Forearm of a welding robot, 400 a year. Datum: where the bend and roll axes cross; X forward, Y left, Z up, mm.

Rear: seats at X −573 on a 150 shaft flange with an 80 recess 6 deep, eight M6 on a 138 circle and a 6 mm dowel at radius 68.

Front: the wrist, 122 wide, bends ±130° about Y. Left, its reducer seats at Y 52: body 63, flange 79, six M4 on a 71 circle. Right, a 62×12 bearing floats at Y −65 to −77.

Two 40 mm square motors lie crosswise at Z 55: X −259 from the left, X −320 from the right. From plates at Y ±71 they reach 120 inward. Belts, 9 wide, run from Y ±84 outward, under a cover on each cheek held by ten M4. Inside the left cheek, two M4 at X −355, Z 50 and 65, hold a bracket for the motors' leads.

A fixed 32 mm tube on the roll axis ends at X −330; its torch cable bows freely behind the wrist.

Rear bending: 300 N m. Dust, spatter.

The wrist needs a bearing on each side and the cable needs room to bow, so the forearm is a fork on a hollow neck. Its cheeks stand 128 mm apart inside, which leaves 3 mm beside the wrist, and their outer rims are 168 mm apart.

One sand core forms neck, motor room and fork. A356 in the T6 temper keeps the weight down. Where the neck starts it is about 122 mm across with 6.5 mm walls, a modulus near 64,000 mm³, so 300 N m gives 5 MPa. Casting and stiffness set the walls.

A 5 mm roof runs 3 mm above the fixed tube. It keeps the motors off it and lets a seal close round it.

Pockets in the cheeks take the motor plates, and a way 4 mm deep lets each belt run on into its wrist seat. Both wrist seats are bored in one holding, so they line up. The rear flange is 14 mm thick, with an 80 mm spigot.

CAD program (CadQuery, mm):

```python
"""Forearm."""

import math
import cadquery as cq

FOREARM_LENGTH = 980
DRAFT = 1.5
STOCK = 3
PITCH = {3: 0.5, 4: 0.7, 5: 0.8, 6: 1, 8: 1.25, 10: 1.5, 12: 1.75, 16: 2, 20: 1.5, 25: 1.5}
CLEAR = {3: 3.4, 4: 4.5, 5: 5.5, 6: 6.6, 8: 9, 10: 11, 12: 13.5, 16: 18}
HEAD = {3: 5.5, 4: 7, 5: 8.5, 6: 10, 8: 13, 10: 16, 12: 18, 16: 24}
LEAD_IN = 0.5
SLIP = 0.04  # off the diameter of a spigot that slides into its bore
NOTCH_W = 6


def facing(way, x=0, y=0, z=0):
    """The plane through a point that looks along an axis, such as "-Y"."""
    normal = cq.Vector(*[(way[1] == axis) * (1 if way[0] == "+" else -1) for axis in "XYZ"])
    return cq.Plane((x, y, z), (0, 1, 0) if way[1] == "X" else (1, 0, 0), normal)


def polar(r, angle):
    return r * math.cos(math.radians(angle)), r * math.sin(math.radians(angle))


def circle_of(count, d, first=0):
    return [polar(d / 2, first + k * 360 / count) for k in range(count)]


def grid_of(w, h):
    return [(a * w / 2, b * h / 2) for a, b in ((1, 1), (-1, 1), (-1, -1), (1, -1))]


def flipped(points):
    """Points as seen from the other side."""
    return [(x, -y) for x, y in points]


SIDE = facing("-Y")  # a side view: its x is X, its y is Z, and its z points to the right
ROLL_FLANGE = 150
ROLL_FLANGE_X = 407
ROLL_SPIGOT = 80
ROLL_HOLES, ROLL_PIN, ROLL_PIN_D = circle_of(8, 138, 22.5), [(68, 0)], 6
CONDUIT_D = 32
FOREARM_REAR, FOREARM_FLANGE_T = ROLL_FLANGE_X - FOREARM_LENGTH, 14
FOREARM_COLLAR = 127  # outside it the flange's front is faced for the screws' heads
FORK_IN = 64
CHEEK_Y = 84
CHEEK_FLOOR = 73
MOTOR_SEAT_Y = 71
CHEEK = [(-372, -31, 18), (-322, 54, 100), (-165, -263, -250), (0, 0, 52), (-250, -204, 300), (-372, 87, 18)]
CHEEK_RIM = 14
FOREARM_NECK = [(FOREARM_REAR + 6, -61, 61, -61, 61, 59, 59), (-510, -62, 63, -62, 62, 58, 58), (-450, -58, 76, -64, 64, 42, 42),
                (-390, -48, 97, -70, 70, 22, 22), (-372, -45, 99, -71, 71, 18, 18)]
TUNNEL_GAP, ROOF_T = 3, 5  # the cast roof of the tunnel turns clear of the torch conduit, and is the floor of the motors' room
TUNNEL = (-38, CONDUIT_D / 2 + TUNNEL_GAP)
MOTOR_FLOOR = TUNNEL[1] + ROOF_T
FORK_GAP = [(-380, TUNNEL[0], 6), (-330, TUNNEL[0], 6), (-305, -80, 6), (80, -80, 6), (80, 120, 6), (-196, 120, 6), (-206, TUNNEL[1], 6), (-380, TUNNEL[1], 6)]
MOTOR_ROOM = [(-380, MOTOR_FLOOR, 6), (-214, MOTOR_FLOOR, 6), (-214, 83, 8), (-300, 91, 60), (-380, 93, 8)]
COVER_HOLES = [(-383, -15), (-383, 62), (-330, -40), (-208, -10), (-87, -18), (10, -44), (10, 44), (-89, 63), (-200, 85), (-305, 93)]
WRIST_MOTOR_Z = MOTOR_FLOOR + 31
J5_CENTRES = 265
J6_CENTRES = 325
J5_MOTOR_X, J6_MOTOR_X = (-math.sqrt(c ** 2 - WRIST_MOTOR_Z ** 2) for c in (J5_CENTRES, J6_CENTRES))
WRIST_PLATE_SLOTS = grid_of(66, 26)
LEAD_BRACKET_X = -355
LEAD_BRACKET_ZS = (50, 65)
J5_FLANGE = 79
J5_BODY = 63
J5_CIRCLE = 71
J5_SEAT_Y = 52
J5_BOSS_Y = 42
SUPPORT_Y, SUPPORT_W = 65, 12  # the bearing slides in its seat, so only the reducer locates the wrist along J5
B_6908 = (40, 62, SUPPORT_W, 50)
BELT_WAY, BELT_WAY_AT, BELT_WAY_DEEP = (56, 50), (-44, 10.5), 4  # through the land between the belt's pocket and the J5 bore
J5_MOTOR_FACE = facing("+Y", J5_MOTOR_X, MOTOR_SEAT_Y, WRIST_MOTOR_Z)
J6_MOTOR_FACE = facing("-Y", J6_MOTOR_X, -MOTOR_SEAT_Y, WRIST_MOTOR_Z)
LEFT_CHEEK, RIGHT_CHEEK = facing("+Y", y=CHEEK_Y), facing("-Y", y=-CHEEK_Y)
FOREARM_AXIS = facing("+X", FOREARM_REAR)
FOREARM_BACK = facing("-X", FOREARM_REAR)


def spun(profile, at=cq.Plane.XY()):
    """A solid of revolution about the plane's Z from (radius, z) corners."""
    points = [point for k, point in enumerate(profile) if point != profile[k - 1]]
    half = cq.Plane(at.origin, at.xDir, at.yDir * -1)
    return cq.Workplane(half).polyline(points).close().revolve(360, (0, 0), (0, 1))


def rod(d, z0, z1, at):
    return cq.Workplane(at).workplane(offset=z0).circle(d / 2).extrude(z1 - z0)


def corners(points):
    """The corner circles of a polygon (x, y, radius), counter-clockwise; a hollow corner's radius is negative."""
    circles = []
    for k, (x, y, r) in enumerate(points):
        here = cq.Vector(x, y)
        back, ahead = ((cq.Vector(*points[j % len(points)][:2]) - here).normalized() for j in (k - 1, k + 1))
        turn = ahead.cross(back).z
        centre = here + (back + ahead) * (r / abs(turn))
        circles.append((centre.x, centre.y, math.copysign(r, turn)))
    return circles


def oblong(x0, x1, y0, y1, r):
    return [(x1 - r, y0 + r, r), (x1 - r, y1 - r, r), (x0 + r, y1 - r, r), (x0 + r, y0 + r, r)]


def centred(w, h, r):
    return oblong(-w / 2, w / 2, -h / 2, h / 2, r)


def around(circles, inset=0):
    """The outline that a belt takes round the circles (x, y, radius), counter-clockwise."""
    circles = [(cq.Vector(x, y), r - inset) for x, y, r in circles]
    normals = []
    for (a, ra), (b, rb) in zip(circles, circles[1:] + circles[:1]):
        way = b - a
        normals.append(math.atan2(way.y, way.x) - math.acos((ra - rb) / way.Length))

    def on(k, angle):
        return circles[k][0] + cq.Vector(math.cos(angle), math.sin(angle)) * circles[k][1]

    edges = []
    for k, (_, r) in enumerate(circles):
        if abs(r) > 1e-9:
            sweep = (normals[k] - normals[k - 1]) % math.tau - (math.tau if r < 0 else 0)
            edges.append(cq.Edge.makeThreePointArc(*(on(k, normals[k - 1] + sweep * f) for f in (0, 0.5, 1))))
        edges.append(cq.Edge.makeLine(on(k, normals[k]), on((k + 1) % len(circles), normals[k])))
    return cq.Wire.assembleEdges(edges)


def plate(circles, z0, z1, at):
    outline = around(circles).moved(cq.Location(at) * cq.Location((0, 0, z0)))
    return cq.Workplane(obj=cq.Solid.extrudeLinear(outline, [], at.zDir * (z1 - z0)))


def slab(circles, z0, z1, at, edge=(0, 0), parting=0, inset=0, draft=DRAFT):
    """An outline drawn out to both sides of the parting with draft, its two rims rounded."""
    levels = sorted({z0, z1, min(max(parting, z0), z1)})
    slope = math.tan(math.radians(draft))
    solid = cq.Solid.makeLoft([around(circles, inset + abs(z - parting) * slope).moved(cq.Location((0, 0, z))) for z in levels], True)
    for rim, r in zip(("<Z", ">Z"), edge):
        if r:
            solid = solid.fillet(r, solid.faces(rim).Edges())
    return cq.Workplane(obj=solid.moved(cq.Location(at)))


def eased(rows, count):
    """Rows at even steps, on curves that pass through the given ones and never overshoot them."""
    xs = [row[0] for row in rows]
    rates = [[(v - u) / (b[0] - a[0]) for u, v in zip(a, b)] for a, b in zip(rows, rows[1:])]
    slopes = [rates[0], *([2 * p * q / (p + q) if p * q > 0 else 0 for p, q in zip(a, b)] for a, b in zip(rates, rates[1:])), rates[-1]]
    out = []
    for i in range(count):
        x = xs[0] + i * (xs[-1] - xs[0]) / (count - 1)
        k = min(sum(u <= x for u in xs), len(xs) - 1) - 1
        h = xs[k + 1] - xs[k]
        t = (x - xs[k]) / h
        out.append([(1 + 2 * t) * (1 - t) ** 2 * a + t * (1 - t) ** 2 * h * p + t * t * (3 - 2 * t) * b + t * t * (t - 1) * h * q
                    for a, b, p, q in zip(rows[k], rows[k + 1], slopes[k], slopes[k + 1])])
    return out


def section(x, y0, y1, z0, z1, r0, r1, parting, wall=0):
    """A link's outline across X: y0 to y1 wide at the parting, z0 to z1 along the pull, corner radii r0 and r1."""
    y0, y1, z0, z1 = y0 + wall, y1 - wall, z0 + wall, z1 - wall
    r0, r1 = max(r0 - wall, 6 if wall else 0), max(r1 - wall, 6 if wall else 0)
    low, high = ((z - parting) * math.tan(math.radians(DRAFT)) for z in (z0, z1))
    shape = corners([(y1, parting, 0), (y1 - high, z1, r1), (y0 + high, z1, r1), (y0, parting, 0), (y0 - low, z0, r0), (y1 + low, z0, r0)])
    return around(shape).moved(cq.Location(facing("+X", x)))


def flowing(rows, at, parting=0, wall=0, count=16):
    """A smooth link along the plane's X through rows (x, y0, y1, z0, z1, r0, r1); with a wall, the room inside it."""
    link = cq.Solid.makeLoft([section(*row, parting, wall) for row in eased(rows, count)])
    return cq.Workplane(obj=link.moved(cq.Location(at)))


def hole_shape(d, depth, kind, through, sink):
    """One hole of a pattern, from its face down; a blind thread ends in its tap drill."""
    r, deep = d / 2, -depth
    profile = [(0, 0), (sink[0] / 2, 0), (sink[0] / 2, -sink[1]), (r, -sink[1])] if sink else [(0, 0), (r, 0)]
    profile.append((r, deep))
    if through:
        return spun(profile + [(0, deep)])
    if kind == "tap":
        r, end = r - PITCH[d] / 2, deep - 3 * PITCH[d]
        profile += [(r, deep), (r, end)]
        deep = end
    return spun(profile + [(0, deep - r * math.tan(math.radians(20)))])


def holes(face, at, d, depth, kind="plain", through=True, sink=None):
    hole = hole_shape(d, depth, kind, through, sink).val()
    return cq.Workplane(face).pushPoints(at).eachpoint(lambda place: hole.moved(place), True)


def tapped(face, at, size, depth, through=False):
    return holes(face, at, size, depth, "tap", through)


def clearance(face, at, size, depth, sunk=0):
    return holes(face, at, CLEAR[size], depth, sink=(math.ceil(HEAD[size] + 1), sunk) if sunk else None)


def bores(face, steps, above=STOCK + 2):
    """Stepped bores, cut from above their face so that the casting's stock goes too."""
    profile, level = [(0, above)], above
    for d, depth, *fit in steps:
        mouth = min(level, 0)
        if fit:
            profile += [(d / 2 + LEAD_IN, level), (d / 2 + LEAD_IN, mouth), (d / 2, mouth - LEAD_IN)]
        else:
            profile.append((d / 2, level))
        profile.append((d / 2, -depth))
        level = -depth
    return spun(profile + [(0, level)], face)


def flat(face, size, r, deep):
    return plate(centred(*size, r), 0, deep, face)


def notch(face, start, end, deep):
    return plate([(*start, NOTCH_W / 2), (*end, NOTCH_W / 2)], -deep, STOCK, face)


def wedge(x0, x1, z0, z1):
    """Gives draft to the flat ends of round shapes whose axis lies in the parting, y = 0."""
    return slab(oblong(x0, x1, z0, z1, 5), -180, 180, SIDE, draft=1)


FOREARM_SCREWS = clearance(FOREARM_BACK, ROLL_HOLES, 6, FOREARM_FLANGE_T)
LEAD_BRACKET_SCREWS = clearance(facing("+Y", LEAD_BRACKET_X, CHEEK_FLOOR), [(0, -z) for z in LEAD_BRACKET_ZS], 4, CHEEK_FLOOR - FORK_IN + 1, sunk=2)
LEFT_COVER_SCREWS, RIGHT_COVER_SCREWS = tapped(LEFT_CHEEK, flipped(COVER_HOLES), 4, 10), tapped(RIGHT_CHEEK, COVER_HOLES, 4, 10)
J5_PLATE_SCREWS, J6_PLATE_SCREWS = (tapped(face, WRIST_PLATE_SLOTS, 4, MOTOR_SEAT_Y - FORK_IN + 1, True) for face in (J5_MOTOR_FACE, J6_MOTOR_FACE))
J5_CASE_SCREWS = tapped(facing("+Y", y=J5_SEAT_Y), circle_of(6, J5_CIRCLE), 4, J5_SEAT_Y - J5_BOSS_Y + 1, True)
SUPPORT_SEAT = bores(RIGHT_CHEEK, [(J5_FLANGE + 2, CHEEK_Y - SUPPORT_Y - SUPPORT_W), (B_6908[1], CHEEK_Y - 60, "fit")])
FOREARM_CUTS = [
    *[flat(facing(way, -169, y, 28), (460, 170), 0, STOCK + 1) for way, y in (("+Y", CHEEK_Y), ("-Y", -CHEEK_Y))],
    *[flat(cq.Plane(face.origin - cq.Vector(0, 0, 5), face.xDir, face.zDir), (90, 62), 6, CHEEK_Y - MOTOR_SEAT_Y) for face in (J5_MOTOR_FACE, J6_MOTOR_FACE)],
    flat(facing("+Y", J5_MOTOR_X, FORK_IN - 1, WRIST_MOTOR_Z - 4.5), (46, 53), 5.5, 11),
    flat(facing("-Y", J6_MOTOR_X, 1 - FORK_IN, WRIST_MOTOR_Z - 4.5), (46, 53), 5.5, 11),
    *[flat(facing(way, BELT_WAY_AT[0], side * (CHEEK_Y - BELT_WAY_DEEP), BELT_WAY_AT[1]), BELT_WAY, 6.5, BELT_WAY_DEEP) for way, side in (("+Y", 1), ("-Y", -1))],
    notch(LEFT_CHEEK, (58, 0), (51, 0), CHEEK_Y - FORK_IN + 1),
    bores(LEFT_CHEEK, [(J5_FLANGE + 2, CHEEK_Y - J5_SEAT_Y), (J5_BODY, CHEEK_Y - J5_BOSS_Y + 1, "fit")]),
    SUPPORT_SEAT,
    LEFT_COVER_SCREWS, RIGHT_COVER_SCREWS, J5_PLATE_SCREWS, J6_PLATE_SCREWS, J5_CASE_SCREWS, FOREARM_SCREWS, LEAD_BRACKET_SCREWS,
    holes(FOREARM_BACK, ROLL_PIN, ROLL_PIN_D, 8, "ream", False)]


def forearm_outside():
    pocket = slab(CHEEK, CHEEK_FLOOR, CHEEK_Y + 5, SIDE, (3, 0), parting=CHEEK_Y + 5, inset=CHEEK_RIM - 0.5, draft=3)
    pocket = pocket.intersect(slab(oblong(-400, -61, -100, 150, 5), FORK_IN, CHEEK_Y + 6, SIDE, parting=CHEEK_Y + 6, draft=3))
    flange = rod(ROLL_FLANGE, -9, 20, FOREARM_AXIS).intersect(wedge(FOREARM_REAR - 4, FOREARM_REAR + FOREARM_FLANGE_T + STOCK, -99, 99))
    spigot = rod(ROLL_SPIGOT + 2 * STOCK, -12, 0, FOREARM_AXIS).intersect(wedge(FOREARM_REAR - 8.5, FOREARM_REAR + 20, -99, 99))
    return (
        slab(CHEEK, -CHEEK_Y - STOCK, CHEEK_Y + STOCK, SIDE, draft=1)
        .union(flowing(FOREARM_NECK, SIDE, count=10))
        .union(flange)
        .union(spigot)
        .cut(pocket)
        .cut(pocket.mirror("XZ"))
    )


def forearm_cores():
    """The hollow neck, the motors' room and the gap of the fork, as one core."""
    return (
        slab(corners(FORK_GAP), -FORK_IN, FORK_IN, SIDE, draft=1)
        .cut(spun([(0, J5_BOSS_Y), (45, J5_BOSS_Y), (47, FORK_IN - 3), (50, FORK_IN), (0, FORK_IN)], facing("+Y")))
        .cut(spun([(0, FORK_IN - 3), (40, FORK_IN - 3), (43, FORK_IN), (0, FORK_IN)], SIDE))
        .union(slab(corners(MOTOR_ROOM), -FORK_IN, FORK_IN, SIDE, draft=1))
        .union(flowing([(FOREARM_REAR + 20, *FOREARM_NECK[0][1:]), *FOREARM_NECK[1:-1], (-366, -44, 98, -69, 69, 18, 18)], SIDE, wall=6.5, count=10))
        .union(rod(68, -45, 25, FOREARM_AXIS))
    )


r = ROLL_FLANGE / 2 + 4
part = (
    forearm_outside()
    .cut(forearm_cores())
    .cut(spun([(0, -12), (r, -12), (r, 0), ((ROLL_SPIGOT - SLIP) / 2, 0), ((ROLL_SPIGOT - SLIP) / 2, LEAD_IN - 5), (ROLL_SPIGOT / 2 - LEAD_IN, -5), (0, -5)], FOREARM_AXIS))
    .cut(cq.Workplane(FOREARM_AXIS).workplane(offset=FOREARM_FLANGE_T).circle(r).circle(FOREARM_COLLAR / 2).extrude(STOCK + 1))
)
for tool in FOREARM_CUTS:
    part = part.cut(tool)

result = part
```
